- Connects a gearbox-oil hose to a brass port on the rear of a radiator.
- Datum: the port's flat end face, 12.8 across.
- The port has a plain mouth, 10.5 across and 1.5 deep, then an M10 x 1 thread down to 12.5. A tube wall with the oil hole lies just beyond, so nothing may go deeper than 12.
- A copper washer, 10 x 14 and 1 thick, seals on the end face.
- The hose has an 8 mm bore and is held by a clip. It arrives straight from the rear.
- Oil pressure is 3.4 MPa on test, which pulls outward with about 270 N. Road salt and spray reach the part.
- Each radiator takes two: 60,000 a year.

This is a simple turned part, so free-cutting steel, 11SMnPb30, keeps machining quick. It is turned from both ends of a slug of hexagon bar and zinc plated against salt.

The 14 mm hexagon serves as spanner grip and as the face on the copper washer, whose full width it covers. It is 5 thick.

The shank is 12.5 long. The washer takes 1 and the port's mouth 1.5, which leaves over 9 mm of engaged M10 x 1 thread for 270 N, after the tip's chamfer. It ends 11.5 inside the port, within the limit.

The hose spigot is 8 across and 22 long, with a 9 mm bead near its tip. The hose slides over a taper and the clip sits behind the bead. A 5.5 mm bore runs right through and leaves 1.25 of wall in the spigot.

The part in CadQuery (millimetres):

```python
"""Oil connector. z = 0 is the hexagon's face on the copper washer, 1 mm outside the port's end face; z points out toward the hose."""

import math

import cadquery as cq

CHAMFER = 0.6
PORT_D = 10
MOUTH_L = 1.5
SEAL_T = 1
CONNECTOR_AF, CONNECTOR_HEX, CONNECTOR_THREAD, CONNECTOR_BORE = 14, 5, SEAL_T + MOUTH_L + PORT_D, 5.5
SPIGOT_D, SPIGOT_BEAD, SPIGOT_L = 8, 9, 22  # for 8 mm hose


def turned(*points):
    """A solid of revolution about z, from (radius, z)."""
    return cq.Workplane("XZ").polyline(points).close().revolve(360, (0, 0, 0), (0, 1, 0))


SPIGOT_TOP = CONNECTOR_HEX + SPIGOT_L
SPIGOT_LINE = [(SPIGOT_D / 2 - 0.4, SPIGOT_TOP), (SPIGOT_BEAD / 2, SPIGOT_TOP - 3), (SPIGOT_BEAD / 2, SPIGOT_TOP - 4),
               (SPIGOT_D / 2, SPIGOT_TOP - 5), (SPIGOT_D / 2, CONNECTOR_HEX)]
SHANK_LINE = [(PORT_D / 2 - CHAMFER, -CONNECTOR_THREAD), (PORT_D / 2, CHAMFER - CONNECTOR_THREAD), (PORT_D / 2, 0)]

connector = (
    cq.Workplane("XY")
    .polygon(6, CONNECTOR_AF / math.cos(math.pi / 6))
    .extrude(CONNECTOR_HEX)
    .union(turned((0, -CONNECTOR_THREAD), *SHANK_LINE, *reversed(SPIGOT_LINE), (0, SPIGOT_TOP)))
    .faces(">Z")
    .workplane()
    .hole(CONNECTOR_BORE)
)

result = connector
```
